The lift-off cover of a field robot has wiring of its own, which must be unplugged before the cover comes off. This part holds the two connectors just under the roof, where a hand reaches them from the rear door.

- It hangs from the flat underside of a 1.5 mm stainless 304 roof.
- The connectors face the door. Their axes are level, 35.5 mm below the roof's underside and 40 mm apart.
- One has an M20 stud, with a hexagon and nut 24 mm across flats. The other is M12, 17 mm across flats.
- A stuck plug may be pulled with 100 N.
- The outside of the roof must stay free of screw heads and holes.
- Damp air, no direct rain.
- One per robot, 25 a year.

With no holes allowed in the roof, I spot-weld the bracket to it and make it from the same 304. It needs no paint, and the joint won't rust.

One fold does the job: a 30 mm flange lies against the roof and a 60 mm face hangs down from it, 90 mm wide. The blank is laser-cut with a 20.5 mm and a 13 mm hole. At 40 mm apart, the two hexagons leave about 16 mm between their corners for a spanner, and the face runs on 24.5 mm below the holes' axes.

The thickness follows from the pull. 100 N at 35.5 mm below the roof bends the root with 3.55 N m. For 90 × 2 mm of sheet that is 59 MPa, well under the yield of 304. The roof's 1.5 mm would see 105 MPa and flex more than twice as much under the hand.

CAD program (build123d, mm):

```python
"""Plug bracket, drawn at its place in the robot: z = 0 is the ground, x = 0 the drive axle and y = 0 the robot's middle.

The roof's underside is at z = 1397.5, and the door lies toward +x."""

from build123d import *

SHEET = 1.5
ROOF_Z = 1399
BRACKET, BRACKET_X, BRACKET_Y, HARNESS_Z = (90, 60, 2), -40, -200, 1362  # the cover's own wiring plugs in here, in reach of the door
HARNESS_Y, AERIAL_Y = BRACKET_Y + 20, BRACKET_Y - 20
CLEAR = {3: 3.4, 4: 4.5, 5: 5.5, 6: 6.6, 8: 9, 10: 11, 12: 13, 14: 15, 16: 17, 20: 20.5, 32: 32.5}
AHEAD = (-1, 0, 0)
BACK = (1, 0, 0)
STANDING = (Align.CENTER, Align.CENTER, Align.MIN)
CUT = Mode.SUBTRACT


def facing(way, x, y, z, turn=0):
    """A place whose z points along way; where that is level, its y points up."""
    return Plane((x, y, z), (1, 0, 0) if way[2] else (-way[1], way[0], 0), way).location * Rot(0, 0, turn)


def disc(d, z0, z1, mode=Mode.ADD):
    with Locations((0, 0, z0)):
        Cylinder(d / 2, z1 - z0, align=STANDING, mode=mode)


def drill(d, places, depth):
    """Holes that go in at each place, against its z."""
    with Locations(*places):
        disc(d, -depth, 0, CUT)


def folded(path, t, radius, plane):
    """The section of bent sheet: path is one face of it, and the metal lies to its left."""
    path = [Vector(*p) for p in path]
    ways = [(b - a).normalized() for a, b in zip(path, path[1:])]
    lefts = [Vector(-w.Y, w.X) for w in ways]
    other = [p + (a + b) * (t / (1 + a.dot(b))) for p, a, b in zip(path, lefts[:1] + lefts, lefts + lefts[-1:])]
    with BuildSketch(plane) as sketch:
        Polygon(*path, *other[::-1], align=None)
        for k in range(1, len(path) - 1):
            pair = (other[k], path[k]) if ways[k - 1].cross(ways[k]).Z > 0 else (path[k], other[k])
            for corner, r in zip(pair, (radius, radius + t)):
                fillet(sketch.vertices().sort_by_distance(corner)[0], r)
    return sketch.sketch


def on_bracket(y, behind=False):
    return facing(AHEAD, BRACKET_X - BRACKET[2], y, HARNESS_Z) if behind else facing(BACK, BRACKET_X, y, HARNESS_Z)


(w, h, t), top = BRACKET, ROOF_Z - SHEET
with BuildPart() as bracket:
    extrude(folded([(BRACKET_X, top - h), (BRACKET_X, top), (BRACKET_X - 30, top)], t, t, Plane.XZ.offset(-BRACKET_Y)), w / 2, both=True)
    drill(CLEAR[20], [on_bracket(HARNESS_Y)], t)
    drill(CLEAR[12], [on_bracket(AERIAL_Y)], t)

result = bracket.part
```
